This tip closes the starboard front wing of a small survey drone and retains a loose hinge wire. It must come off in the field with one screwdriver so that the wire can be pulled.

Datum: the wing's leading edge at the joint face. The section there has an 88.4 mm chord, 13.5% thickness, 2% camber and a 1 mm trailing edge. The panel offers a tongue 18 × 4.2 mm with round ends, 10 mm long, centred 45.9 mm aft on the mean line. A 1.7 mm pilot hole for a 2.2 mm tapping screw, 6.5 mm long, crosses it from below, 5.5 mm from the joint. The 2 mm wire stands out 5.7 mm, 67 mm aft on the mean line.

Air load is about 1 N. The tip may add at most 55 mm of span. Forty are needed each year.

The tip has to locate on the tongue, trap the wire and look like wing. PA12 powder printing makes the hollow, double-curved shape without a tool; it stands on its root in the printer and is painted with the socket masked.

It adds 45 mm of span, and both edges curve in to a chord of about 30 mm. Walls are about 1.3 mm behind a 1.8 mm root rib; the last 16 mm of span are solid, up to 10 mm thick.

The tongue's pocket is 18.4 × 4.6 mm. It is shifted up 0.2 mm, so the tongue lies on the pocket's floor and all the vertical play is above. The screw's head sits in a 4.6 mm counterbore and clamps 1.4 mm of plastic against the tongue. The pocket runs 1 mm past its surrounding block into the hollow, which lets powder out.

A 3 mm blind hole covers the wire and ends 0.15 mm beyond it, so the wire can't creep.

The part in CadQuery (millimetres):

```python
"""Starboard front wing tip, drawn where it sits on the aircraft: x to port, y aft, z up.

The datum, the leading edge at the joint face, lies at (-715, 160.6, 185); the chord is pitched 2.5 degrees nose up.
"""

import math
import cadquery as cq

LEAD, SWEEP, CHORD, TAPER, HEIGHT, INCIDENCE = 137, 0.033, 167, -0.11, 185, 2.5
THICKNESS, CAMBER, TRAILING_EDGE = 0.135, 0.02, 1.0  # section
# x, lift, lead, trail, thick
FRONT_TIP = ((715, 0, 0, 0, 1), (730, 0, 0, 3, 0.96), (744, 0, 0, 13, 0.85), (755, 0, 3, 28, 0.62), (760, 0, 11, 42, 0.3))
FRONT_TIP_ROOM = tuple((x, lift + 0.3, lead + 2.5, trail + 10, thick - 0.23) for x, lift, lead, trail, thick in FRONT_TIP[:3])
TIP_JOINT = FRONT_TIP[0][0]
BOND = 0.15
WAY_SHARE = 0.52
HINGE_SHARE = 0.76
RIB = 1.8
SURFACE_START = 468
HORN_IN = 30
WIRE_D = 2
WIRE_SEAT = 6
TIP_TONGUE, TIP_PLAY, TIP_SCREW_IN, TIP_SCREW_SEAT = (18, 4.2, 10), 0.2, 5.5, 3.5


def foil(chord, thick):
    """A four-digit section as (aft, up), from the upper trailing edge round the nose."""
    points = []
    for k in range(10, -11, -1):
        t = k / 10
        s = t * t * (1.5 - 0.5 * t * t)
        half = 5 * thick * (0.2969 * math.sqrt(s) - 0.126 * s - 0.3516 * s ** 2 + 0.2843 * s ** 3 - 0.1036 * s ** 4) + TRAILING_EDGE * s / 2
        points.append((chord * s, 4 * CAMBER * chord * s * (1 - s) + math.copysign(half, t)))
    return points


def foil_wire(points):
    return cq.Wire.assembleEdges([
        cq.Edge.makeSpline(points, parameters=list(range(len(points)))),
        cq.Edge.makeLine(points[-1], points[0]),
    ])


def wing_chord(x):
    return CHORD + TAPER * x


def wing_point(x, aft, up=0.0):
    tilt = math.radians(INCIDENCE)
    return cq.Vector(x, LEAD + SWEEP * x + aft * math.cos(tilt) + up * math.sin(tilt),
                     HEIGHT - aft * math.sin(tilt) + up * math.cos(tilt))


def mean_line(x, share):
    """The point midway between the skins at that share of the chord."""
    chord = wing_chord(x)
    return wing_point(x, share * chord, 4 * CAMBER * chord * share * (1 - share))


def tip_body(rows):
    sections = []
    for x, lift, lead, trail, thick in rows:
        chord = wing_chord(x)
        outline = foil(chord - lead - trail, THICKNESS * chord * thick)
        sections.append(foil_wire([wing_point(x, lead + aft, up) + cq.Vector(0, 0, lift) for aft, up in outline]))
    return cq.Workplane(obj=cq.Solid.makeLoft(sections))


def joint_plane(share):
    """On the mean line at the joint: z outboard along the spar, x aft, y up."""
    aft = wing_point(TIP_JOINT, 1) - wing_point(TIP_JOINT, 0)
    return cq.Plane(origin=mean_line(TIP_JOINT, share), xDir=aft, normal=(1, 0, 0))


# It plugs on the panel's tongue and over the hinge wire's end, and one screw from below holds it
wide, high, long = TIP_TONGUE
way = joint_plane(WAY_SHARE)

# The room inside, less the joint rib and the blocks round the tongue and the wire
rib = cq.Workplane("YZ", origin=(TIP_JOINT - 1, 0, 0)).rect(1000, 1000).extrude(1 + RIB)
tongue_block = cq.Workplane(way).workplane(offset=-2).rect(wide + 3, 20).extrude(long + 2)
wire_block = cq.Workplane(joint_plane(HINGE_SHARE)).workplane(offset=-2).rect(6, 20).extrude(WIRE_SEAT + 4.5)
room = tip_body(FRONT_TIP_ROOM).cut(rib).cut(tongue_block).cut(wire_block)

tongue = (
    cq.Workplane(way)
    .workplane(offset=-2)
    .center(0, TIP_PLAY)  # the tongue lies on its floor
    .slot2D(wide + 2 * TIP_PLAY, high + 2 * TIP_PLAY)
    .extrude(long + 3)
)

# The hinge wire's end, measured along the hinge from the horn
horn = SURFACE_START + HORN_IN
hinge = (mean_line(horn + 100, HINGE_SHARE) - mean_line(horn, HINGE_SHARE)).normalized()
wire_end = TIP_JOINT - horn + WIRE_SEAT
wire = (
    cq.Workplane(cq.Plane(origin=mean_line(horn, HINGE_SHARE) + hinge * (wire_end - WIRE_SEAT - 2), normal=hinge))
    .circle((WIRE_D + 1) / 2)
    .extrude(WIRE_SEAT + 2 + BOND)
)

# Under the tip's tongue, where the screw's head bears; z down
screw = cq.Plane(origin=way.toWorldCoords((0, -TIP_SCREW_SEAT, TIP_SCREW_IN)), xDir=way.xDir, normal=way.yDir * -1)
screw_hole = cq.Workplane(screw).workplane(offset=1).circle(2.4 / 2).extrude(-8.1)
screw_head = cq.Workplane(screw).circle(4.6 / 2).extrude(5)

tip = tip_body(FRONT_TIP).cut(room).cut(tongue).cut(wire).cut(screw_hole).cut(screw_head)

result = tip.mirror("YZ")
```
